- A cover under a floor robot that closes the battery bay and carries the pack. Service staff open it with a screwdriver.
- Datum: the robot's underside, z = 0, at the bay's centre; z points into the robot.
- Recess for the door: 42.4 x 110.4 mm, 2 mm deep, corners 4 mm. The bay inside it is 39.8 x 82.8 mm.
- On the long axis, 49 mm each way from the centre, are round cups 9.9 mm across. Each ends at z = 4.5 in a pilot hole for a 2.9 mm tapping screw with a head 5.5 mm wide and 2.4 mm high.
- Pack: 200 g, underside at z = 3, with a 1.5 mm foam pad between. Set down hard, the robot makes it press with 20 N.
- Nothing may stand out below. The door must not feed a flame from the cells.
- 100,000 a year.

Lithium cells lie right behind this door, so the material comes first: flame-retardant PC-ABS, moulded.

The door is a plate 41.8 x 110 mm and 2 mm thick. It fills the recess flush, with 0.3 mm to spare along its sides and 0.2 mm at its ends. The foam pad is squeezed to 1 mm between plate and pack and stops rattling.

A 2 mm plate can't hide a screw head 2.4 mm high. At each screw the plate therefore rises into the cup as a boss 9.4 mm across, with a pocket 2.5 mm deep and 2 mm of plastic under the head.

The screws are 98 mm apart. With 20 N in the middle the plate sees 20 x 98/4 = 490 N mm on 41.8 x 2²/6 = 28 mm³, or 18 MPa, which it carries without ribs. Pushes from below go into the ledge round the bay.

The model, in FreeCAD:

```python
"""Battery door. x counts from the robot's centre, so the bay's centre lies at x = -67; y and z are as in the brief."""

import math
import FreeCAD as App
import Part
from FreeCAD import Vector

DRAFT = 0.6
LEAN = math.tan(math.radians(DRAFT))
CLEAR = 3.2
LEFT, RIGHT = -1, 1
SIDES = LEFT, RIGHT
BATTERY_X = (-86.5, -47.5)
DOOR_Y, DOOR_T, DOOR_SINK = 55, 2, 2.5
DOOR_SCREWS = [(sum(BATTERY_X) / 2, s * 49) for s in SIDES]


def plate(x0, x1, y0, y1, z0, z1, radius):
    box = Part.makeBox(x1 - x0, y1 - y0, z1 - z0, Vector(x0, y0, z0))
    corners = [e for e in box.Edges if e.BoundBox.ZLength > (z1 - z0) / 2]
    return box.makeFillet(radius, corners)


def posts(places, z0, z1, d):
    """Drafted round posts or cores that rise from z0 and are d across at z1."""
    return [Part.makeCone(d / 2 + (z1 - z0) * LEAN, d / 2, z1 - z0, Vector(x, y, z0)) for x, y in places]


def rounds(places, z0, z1, d):
    return [Part.makeCylinder(d / 2, z1 - z0, Vector(x, y, z0)) for x, y in places]


x0, x1 = BATTERY_X
door = plate(x0 - 1.4, x1 + 1.4, -DOOR_Y, DOOR_Y, 0, DOOR_T, 4)
door = door.fuse(posts(DOOR_SCREWS, DOOR_T - 0.5, DOOR_SINK + DOOR_T, 9.4))
door = door.cut(posts(DOOR_SCREWS, 0, DOOR_SINK, 6))
door = door.cut(rounds(DOOR_SCREWS, 0, DOOR_SINK + DOOR_T, CLEAR))

result = door.removeSplitter()
Part.show(result)
```
